We need the frame of an axial fan that pushes 135 m³/h of filtered room air into a vending machine's cabinet. It carries a 70 g rotor at 2,300 rpm.

Take the frame's hub-side face as datum. The rotor turns on a fixed 8 mm post and has an 8.1 mm bore that ends 18.1 mm up. Its 42 mm hub spans 3.8 to 24.5 mm; its blades span 4.9 to 23.1 mm and sweep 110 mm across. The frame is clamped between a sheet-metal panel and a wire guard, 25 mm apart, by four M4 screws on a 105 mm square. The panel's flat seat is 134 x 126 mm. Air is indoor air with some sugar dust. 300 a year.

Panel, guard and screws match the standard 120 mm fan pattern, so I keep to it: 120 mm square, 25 mm deep, with 4.3 mm holes on 105 mm. That also settles the process. A mould would not pay for 300 frames a year, but a fan maker's tool for this common size serves many buyers. The frame is injection moulded in PBT-GF30, which is stiff and holds its size.

The bore is 115.6 mm, leaving about 2.7 mm round the blades, inside a 2 mm shroud. Two 4 mm flanges take the clamping, joined at each screw by an 8 mm post so that tightening doesn't bend them together. The gap between the flanges needs side slides in the tool. Behind each post two slides meet, and a fully round post would hold both back by 1.2 mm. So the quarter that faces the shroud is filled out to a square corner, 4 x 4 mm from the screw's axis, over the full height between the flanges.

A 42 mm disc carries the rotor's post. It hangs on four arms, 4.4 mm wide and 3.4 mm deep, which stay 1.5 mm below the blades and block little air.

The part in CadQuery (millimetres):

```python
"""Fan."""

import cadquery as cq

FAN = 120
FAN_T = 25
FAN_PITCH = 105
FAN_BORE = 115.6

flange = cq.Workplane("XY").rect(FAN, FAN).extrude(4).edges("|Z").fillet(6)
shroud = cq.Workplane("XY").circle((FAN - 0.4) / 2).extrude(FAN_T)
posts = cq.Workplane("XY").rarray(FAN_PITCH, FAN_PITCH, 2, 2).circle(8 / 2).extrude(FAN_T)
# square corners toward the shroud, so that the side slides come out
corners = cq.Workplane("XY").rarray(FAN_PITCH - 4, FAN_PITCH - 4, 2, 2).rect(4, 4).extrude(FAN_T)
bore = cq.Workplane("XY").circle(FAN_BORE / 2).extrude(FAN_T)

hub = cq.Workplane("XY").circle(42 / 2).extrude(3.4)
shaft = cq.Workplane("XY").circle(8 / 2).extrude(18)
spokes = (
    cq.Workplane("XY")
    .rect(FAN - 1, 4.4)
    .extrude(3.4)
    .union(cq.Workplane("XY").rect(4.4, FAN - 1).extrude(3.4))
)
holes = cq.Workplane("XY").rarray(FAN_PITCH, FAN_PITCH, 2, 2).circle(4.3 / 2).extrude(FAN_T)

frame = (
    shroud
    .union(flange)
    .union(flange.translate((0, 0, FAN_T - 4)))
    .union(posts)
    .union(corners)
    .cut(bore)
    .union(hub)
    .union(shaft)
    .union(spokes)
    .cut(holes)
)

result = frame
```
